A frameless motor's magnet rotor, a steel ring with a 33 mm bore and 14 mm long, has to be carried on a knurled 13 mm shaft in the cutter of a robotic mower. The shaft's 13 mm part begins at the lower bearing's top face and runs up 26 mm; the ring's lower end must stand 5 mm above that face to line up with the stator, and the coils leave 45 mm of diameter round the part. It passes 1.0 N·m at peak, in both directions, at 2,800 rpm inside a closed, warm housing, and 2,000 are needed yearly.

The ring is steel and closes its own magnetic path, so the sleeve only has to centre it and pass torque. Aluminium 6061 is light, and a lathe finishes bore and outside in one set-up, which keeps them concentric and the air gap even.

The bore is 12.97 mm, 0.03 under the shaft, and is pressed over the knurl; that holds in both directions without a key. The outside is 32.97 mm, which leaves a thin film for adhesive. At 1.0 N·m the film carries only about 0.04 MPa.

A collar 35 mm across and 2 mm high at the foot sets the ring's height during gluing, so no gauge is needed for the ring itself. The sleeve is 16 mm long and carries the ring over its full length. Its foot stays 3 mm above the bearing, so it cannot rub on the seal. The upper edge is chamfered to lead the ring on.

The model, in FreeCAD:

```python
"""Rotor sleeve. It stands in the cutter's heights: the lower bearing's top face lies at z = 30."""

import FreeCAD as App
import Part
from FreeCAD import Vector

STATOR_Z = 37
STATOR_L = 10
ROTOR_BORE = 33
SPINDLE_BODY = 13


def turned(profile):
    """A solid of revolution from (radius, height) corners."""
    points = [Vector(r, 0, z) for r, z in profile]
    face = Part.Face(Part.makePolygon(points + points[:1]))
    return face.revolve(Vector(0, 0, 0), Vector(0, 0, 1), 360)


SLEEVE_FOOT, SLEEVE_TOP, SLEEVE_BORE = STATOR_Z - 4, STATOR_Z + STATOR_L + 2, SPINDLE_BODY - 0.03
SLEEVE_PROFILE = [
    (ROTOR_BORE / 2 + 1, SLEEVE_FOOT),
    (ROTOR_BORE / 2 + 1, STATOR_Z - 2),
    (ROTOR_BORE / 2 - 0.015, STATOR_Z - 2),
    (ROTOR_BORE / 2 - 0.015, SLEEVE_TOP - 0.5),
    (ROTOR_BORE / 2 - 0.5, SLEEVE_TOP),
]

sleeve = turned([(SLEEVE_BORE / 2, SLEEVE_FOOT), *SLEEVE_PROFILE, (SLEEVE_BORE / 2, SLEEVE_TOP)])

result = sleeve
Part.show(result)
```
